Two posts frame the front doorway of a plate drilling machine, carrying the doors and the end of a step-on ledge. Heights are from the floor, depths forward from the front face of the bed's cross member.

- Joins that face, which spans heights 550 to 700 and is flat from 565 to 685.
- Carries two hinge lugs, each 14 wide and 6.35 thick, tops at 100 and 620. Their pin axis is 125 forward and 14 to 15 to the right of the post's centreline.
- A 40 mm square ledge tube butts against its side, centred 70 forward at height 680. It can bring 1,500 N down on one post.
- Someone may lean on an open door with 300 N, 573 from the pins.
- Stay behind the doors' rear edges, 115 forward; below the ledge sheet at 700; and 20 off the floor.
- Wet swarf nearby; the bed is stress-relieved after welding.
- 48 a year.

The lugs decide the width. I use S355 hollow section, 60 x 100 x 5, sawn square. Its 7.5 mm corners leave a flat of 22.5 each side of centre, and a lug's far edge lies at 22. A 50 mm face would put that edge on the radius.

The 100 depth brings the front face to within 15 of the doors, so the lugs stay short. The post runs from 25 to 696, which leaves 4 under the ledge for a plug, and covers all 120 of the cross member's flat for weld. The ledge load at 70 forward makes 105 N m, or 0.9 kN of pull over that height.

Leaning on a door puts 300 x 573 / 520 = 330 N on the lower hinge, 453 below the cross member. That gives 150 N m and about 5 MPa. Both ends are open, so the tube needs no vent for the furnace.

The model, in OpenSCAD:

```openscad
// Door jamb. z = 0 is its lower end, 25 above the floor; x and y are from the middle of its section, and the cross member's face lies at y = 50, to the rear.

$fn = 96;

TUBE_CORNER = 1.5;  // outside radius of a hollow section, in walls
FRAME_TOP = 700;
CORNER_LOW = 25;
JAMB_W = 60;
JAMB_DEEP = 100;
JAMB_WALL = 5;
PLUG_H = 4;

module rounded_rectangle(w, h, r) {
    offset(r = r)
        square([w - 2 * r, h - 2 * r], center = true);
}

// A hot-finished hollow section to EN 10210, but for its inside corners, which are rounder as rolled
module hollow(w, h, wall) {
    difference() {
        rounded_rectangle(w, h, TUBE_CORNER * wall);
        rounded_rectangle(w - 2 * wall, h - 2 * wall, (TUBE_CORNER - 1) * wall);
    }
}

module jamb() {
    linear_extrude(height = FRAME_TOP - PLUG_H - CORNER_LOW)
        hollow(JAMB_W, JAMB_DEEP, JAMB_WALL);
}

jamb();
```
